- Seals a terminal box to the flat roof of a servo motor, to IP54, against flour dust, splashes and some oil.
- Datum: the centre of the box on the roof. The flat is 61 mm across the motor; along it, 31 mm are free toward the rear and more toward the front.
- The box stands on four round feet, 6.4 mm across at the tip and 6.7 mm at the root. They are 1.2 mm high, at 48 mm across by 40 mm along, each round a screw. Metal must meet metal at the feet.
- These openings must lie inside the seal: a 30 mm lead hole centred 4 mm to the rear, a 4 mm pin hole 19 mm to the front, and an earth screw's 10 mm spot face 22.5 mm to one side.
- The roof runs at about 95 °C, at worst 113 °C.
- 3,000 a year.

A full sheet would need far more force to squeeze than a narrow line, and four M4 screws must bring the feet down. So the gasket is a frame only 3 mm wide, cut from 1.5 mm NBR on a steel-rule die. The feet stop the squeeze at 1.2 mm, which is 20 %.

Its opening is 55 by 47 mm with corners of 3.5 mm radius, centred on the feet. Each foot stands in a corner with 0.15 to 0.3 mm to spare and so places the gasket without glue. The screws, the lead hole, the pin hole and the earth screw all lie within the frame. Outside it measures 61 by 53 mm, the full width of the flat.

NBR is cheap and resists oil. At 113 °C it hardens early, so a new gasket goes in whenever the box comes off.

CAD program (CadQuery, mm):

```python
"""Box gasket."""

import cadquery as cq

GASKET_T = 1.5
BOX_SCREW_PITCH = (48, 40)
FOOT_ROOM = 7
BOX_GASKET_W = 3
BOX_GASKET_ROOM = [pitch + FOOT_ROOM for pitch in BOX_SCREW_PITCH]
BOX_GASKET = [size + 2 * BOX_GASKET_W for size in BOX_GASKET_ROOM]

room = (
    cq.Workplane("XY")
    .rect(*BOX_GASKET_ROOM)
    .extrude(GASKET_T)
    .edges("|Z")
    .fillet(FOOT_ROOM / 2)
)

gasket = (
    cq.Workplane("XY")
    .rect(*BOX_GASKET)
    .extrude(GASKET_T)
    .edges("|Z")
    .fillet(FOOT_ROOM / 2 + BOX_GASKET_W)
    .cut(room)
)

result = gasket
```
